- Job: brace a floor pad against the side of a robot track's beam, so that the pad can carry load outside the beam.
- Datum: the pad's top, and the beam's vertical outer face.
- The pad is steel, 20 mm thick, reaches 125 mm out from that face and is 200 mm long along the beam. It also runs 75 mm in under the sleeper, and is welded to it.
- The beam's face starts 60 mm above the pad, with a 15 mm corner radius. Below it is the open end of a hollow sleeper.
- A levelling screw bears the load 75 mm out and 65 mm to one side of the pad's middle. A floor anchor sits 65 mm to the other side. Both need room for a tool.
- Worst load: 10 kN upward at the levelling screw.
- A carriage passes 231 mm above the pad.
- Dry hall, some spatter.
- 720 a year.

The load stands 75 mm outside the beam, so the brace has to carry 10 kN x 75 mm = 750 N m into the beam's face. A flat triangle of plate on edge does that with one cut and no bend.

I make it 12 mm S235, laser-cut, tumbled, welded to pad and beam and painted with the bed. It stands in the pad's middle, between screw and anchor, so both stay free for a tool.

The foot is 85 mm long and reaches 10 mm past the line of the levelling screw. The height is 185 mm, which leaves 46 mm under the carriage. About 110 mm of that height meets the beam's flat face. There the bending stress is 750,000 / (12 x 110² / 6) = 31 MPa, low for a welded joint. The screw also stands 65 mm to the side of the brace, which adds 10 kN x 65 mm = 650 N m. Flatwise the brace's foot can't take that: 650,000 / (85 x 12² / 6) = 319 MPa, above the 235 MPa at which S235 yields. The stiffer pad carries it instead. It bends beside the brace at 650,000 / (125 x 20² / 6) = 78 MPa, and twists back to its weld under the sleeper at 650,000 / (0.31 x 200 x 20²) = 26 MPa. The tips are cut blunt, 18 mm at the top and 20 mm at the toe, so that the weld has metal to end on.

CAD program (CadQuery, mm):

```python
"""Gusset. x runs out from the track's middle, y along the beam from the pad's middle, z up from the pad's underside: the beam's face is at x = 373, the pad's top at z = 20."""

import cadquery as cq

BEAM_OUTSIDE = 373
PAD_THICK = 20
GUSSET_THICK = 12


def make_gusset():
    return (
        cq.Workplane("XZ")
        .polyline([(BEAM_OUTSIDE, PAD_THICK), (BEAM_OUTSIDE + 85, PAD_THICK), (BEAM_OUTSIDE + 85, 40), (BEAM_OUTSIDE + 18, 205), (BEAM_OUTSIDE, 205)])
        .close()
        .extrude(GUSSET_THICK / 2, both=True)
    )


result = make_gusset()
```
